This fixed axle holds a roller with its 6204 ball bearing (bore 20 mm) overhung on a steel carrier in a balancing machine, and is fitted from the roller's side. Counting from the carrier's face, the carrier has a 20 mm bore 6 mm deep and then an M12 thread down to 20 mm; outward, a spacer ring of 27 mm diameter fills the first 3.5 mm, the bearing reaches to 17.5 mm, and the roller's outer face lies at 21 mm. The load at rest is up to 1730 N, 11 mm from the carrier, only the bearing's inner ring, 28.6 mm across, may be clamped, and 160 axles a year go into workshops with metal dust.

A thread alone has play, so a 20 mm pilot enters the carrier by 5 mm and sets the roller's position. Thread, pilot and bearing seat are turned in one chucking to keep them in line.

The load tips the axle with 1730 x 11 = 19.0 N m. The spacer ring has a core radius of (27² + 20²) / (8 x 27) = 5.2 mm, so 19.0 / 0.0052 = 3.7 kN of clamping keeps its joint shut, which is 53 MPa in the 9.4 mm neck behind the thread. 42CrMo4 allows it to be tightened far beyond that. Bending in the 20 mm shank is 19,000 / 785 = 24 MPa.

The head is 27 mm across, so it presses on the inner ring alone, and 3 mm thick, so it ends 0.5 mm inside the roller's face. A 2 mm relief beneath it lets the ring seat flat. A socket for an 8 mm key takes the tool from the open side.

The part in build123d (millimetres):

```python
"""Roller axle."""

import math
from build123d import *

RELIEF_W = 3
ROLLER_GAP = 1
ROLLER_LIP = 2.5
ROLLER_BORE = 20
ROLLER_BEARING_W = 14
AXLE_HEAD_D, AXLE_HEAD_T, AXLE_PILOT, AXLE_THREAD_D, AXLE_THREAD_L, AXLE_NECK_D = 27, 3, 5, 12, 15, 9.4
SOCKET_KEY, SOCKET_KEY_DEPTH = 8, 6
PRESS = 0.01
X, Y, Z = Vector(1, 0, 0), Vector(0, 1, 0), Vector(0, 0, 1)
UP, DOWN = ((Align.CENTER, Align.CENTER, end) for end in (Align.MIN, Align.MAX))
CUT = Mode.SUBTRACT


def facing(at, way, across=None):
    """The place whose z points along way."""
    way = Vector(way).normalized()
    return Plane(origin=at, x_dir=across if across is not None else (Y if abs(way.X) > 0.5 else X).project_to_plane(Plane((0, 0, 0), z_dir=way)), z_dir=way).location


def bolt_circle(d, count, start=0, z=0):
    return [(d / 2 * math.cos(a), d / 2 * math.sin(a), z) for a in (math.radians(start + 360 * k / count) for k in range(count))]


def rods(d, starts, way, length, mode=Mode.ADD):
    with Locations(*[facing(at, way) for at in starts]):
        Cylinder(d / 2, length, align=UP, mode=mode)


def drill(d, starts, way, depth):
    rods(d, starts, way, depth, CUT)


def outline(points, plane=Plane.XY):
    """A face through corners; a third number rounds that corner."""
    with BuildSketch(plane) as sketch:
        with BuildLine():
            Polyline(*[p[:2] for p in points], close=True)
        make_face()
        for p in points:
            if len(p) > 2:
                fillet(sketch.vertices().sort_by_distance((*p[:2], 0))[0], p[2])
    return sketch.sketch


def prism(points, plane, span, mode=Mode.ADD):
    extrude(outline(points, plane.offset(min(span))), amount=abs(span[1] - span[0]), dir=plane.z_dir, mode=mode)


def turned(corners, mode=Mode.ADD):
    """A body of revolution about z through corners (diameter, z)."""
    revolve(outline([(d / 2, *rest) for d, *rest in corners], Plane.XZ), Axis.Z, mode=mode)


def hexagon(flats, zs, mode=Mode.ADD):
    prism([p[:2] for p in bolt_circle(flats / math.cos(math.pi / 6), 6)], Plane.XY, zs, mode)


BEARING_AT = ROLLER_GAP + ROLLER_LIP  # from the carrier's face


def key_socket(z):
    """A hexagon for a key of 8, broached down from z into a deeper pilot hole."""
    drill(SOCKET_KEY + 0.2, [(0, 0, z)], -Z, SOCKET_KEY_DEPTH + 2)
    hexagon(SOCKET_KEY, (z - SOCKET_KEY_DEPTH, z), CUT)


head, tip, seat = BEARING_AT + ROLLER_BEARING_W, -AXLE_PILOT - AXLE_THREAD_L, ROLLER_BORE - PRESS
with BuildPart() as axle:
    turned([(0, tip), (AXLE_THREAD_D - 2, tip), (AXLE_THREAD_D, tip + 1), (AXLE_THREAD_D, -AXLE_PILOT - RELIEF_W), (AXLE_NECK_D, -AXLE_PILOT - RELIEF_W), (AXLE_NECK_D, -AXLE_PILOT),
            (ROLLER_BORE - 1, -AXLE_PILOT), (seat, 1 - AXLE_PILOT),
            (seat, head - 2), (ROLLER_BORE - 0.6, head - 2), (ROLLER_BORE - 0.6, head), (AXLE_HEAD_D, head), (AXLE_HEAD_D, head + AXLE_HEAD_T - 0.5), (AXLE_HEAD_D - 1, head + AXLE_HEAD_T),
            (0, head + AXLE_HEAD_T)])  # shaft seat 6204
    key_socket(head + AXLE_HEAD_T)

result = axle.part
```
